- Closes the rear of a servo motor over its resolver, to IP65, and can be removed for service.
- Datum: the shield's sealing face and the motor axis; depths run rearward.
- The face lies in a recess 81 mm across and 1.5 deep. Its O-ring groove is 2 mm wide on a 77.5 mm circle.
- Three M4 threads, 8 deep, at radius 34 mm and 60, 180 and 300°.
- Inside: resolver 52.4 mm across to 23.5 deep; its socket to 35.5 deep, within radius 26; shaft tail, turning at 6000 rpm, to 37.5 deep; three clamps 10 mm across at radius 29.8 and 0, 120 and 240°, to 7 deep; the resolver's 3.2 mm lead, from the socket at 180° round to 100°, within radius 33 and to 31 deep; the lead's bush, 8.5 across at radius 31.5 and 100°, to 2 deep.
- Outside: at most 92 mm square and 60 mm deep.
- Needs earth contact with the shield. No load but handling.
- 1,500 a year.

A closed cup with bosses suits a gravity die casting in A356, with 1.5 to 2 degrees of draft. The rim is turned to 80.9 mm to locate in the recess. The mouth is 74.5 mm, because the rim's face must cover the O-ring groove, which starts at 75.5 mm. That leaves 3.2 mm of wall at the rim. The room is 42 mm deep, 4.5 mm clear of the shaft tail.

The screws have to stand inside the O-ring, so each hole is a leak path. Three bosses carry them the full length to the end face, where pockets 5 mm deep take a 1 mm bonded seal and a 4 mm screw head flush. The bosses start 10 mm wide, which keeps them 2 mm clear of the resolver, and stand between the clamps.

CAD program (CadQuery, mm):

```python
"""Feedback cover. Its rim's face lies on z = 0 and the motor axis on Z; depths run toward -Z."""

import math
import cadquery as cq

DRAFT_OUT, DRAFT_IN = 1.5, 2
SMALL_FILLET = 1.5
COVER_L = 48
COVER_D = 81
COVER_RIM_L, COVER_RIM_STEP, COVER_EDGE_R = 2, 0.6, 2
COVER_BORE, COVER_END_WALL, COVER_BOSS_W = 74.5, 6, 10
COVER_SCREW_R, COVER_SCREW_ANGLES = 34, (60, 180, 300)
COVER_POCKET_W, COVER_POCKET_DEPTH = 12, 5
M4_HOLE = 4.5


def tan(degrees):
    return math.tan(math.radians(degrees))


def polar(radius, degrees):
    return radius * math.cos(math.radians(degrees)), radius * math.sin(math.radians(degrees))


COVER_SCREWS = [polar(COVER_SCREW_R, angle) for angle in COVER_SCREW_ANGLES]
COVER_RIM = [(COVER_D / 2 - 0.35, 0), (COVER_D / 2 - 0.05, -0.3), (COVER_D / 2 - 0.05, -COVER_RIM_L), (COVER_D / 2 + COVER_RIM_STEP, -COVER_RIM_L)]
COVER_END = (COVER_D / 2 + COVER_RIM_STEP - (COVER_L - COVER_RIM_L) * tan(DRAFT_OUT), -COVER_L)


def cover_room():
    """The cored inside of the cover, with three screw bosses along its wall."""
    depth = COVER_L - COVER_END_WALL
    turns = [cq.Location((0, 0, 0), (0, 0, 1), angle) for angle in COVER_SCREW_ANGLES]
    plans = []
    for z in (0, -depth):
        grow = -z * tan(DRAFT_IN)
        plan = (
            cq.Sketch()
            .push(turns[:1])
            .circle(COVER_BORE / 2 + z * tan(DRAFT_OUT))
            .reset()
            .push([turn * cq.Location((COVER_SCREW_R, 0, 0)) for turn in turns])
            .circle(COVER_BOSS_W / 2 + grow, mode="s")
            .reset()
            .vertices()
            .fillet(2)
            .reset()
        )
        plans.append(plan.moved(cq.Location((0, 0, z))))
    room = cq.Workplane("XY").placeSketch(*plans).loft(ruled=True)
    return room.faces("<Z").edges().fillet(SMALL_FILLET)


cover = (
    cq.Workplane("XZ")
    .polyline([(0, 0), *COVER_RIM, COVER_END, (0, -COVER_L)])
    .close()
    .revolve(360, (0, 0, 0), (0, 1, 0))
    .faces("<Z")
    .edges()
    .fillet(COVER_EDGE_R)
    .cut(cover_room())
)
cover = (
    cover.copyWorkplane(cq.Workplane("XY", origin=(0, 0, -COVER_L)))
    .polarArray(COVER_SCREW_R + COVER_POCKET_W / 2, COVER_SCREW_ANGLES[0], 360, len(COVER_SCREWS))
    .slot2D(2 * COVER_POCKET_W, COVER_POCKET_W)
    .cutBlind(COVER_POCKET_DEPTH)
)
cover = (
    cover.copyWorkplane(cq.Workplane("XY"))
    .pushPoints(COVER_SCREWS)
    .hole(M4_HOLE, COVER_L)
)

result = cover
```
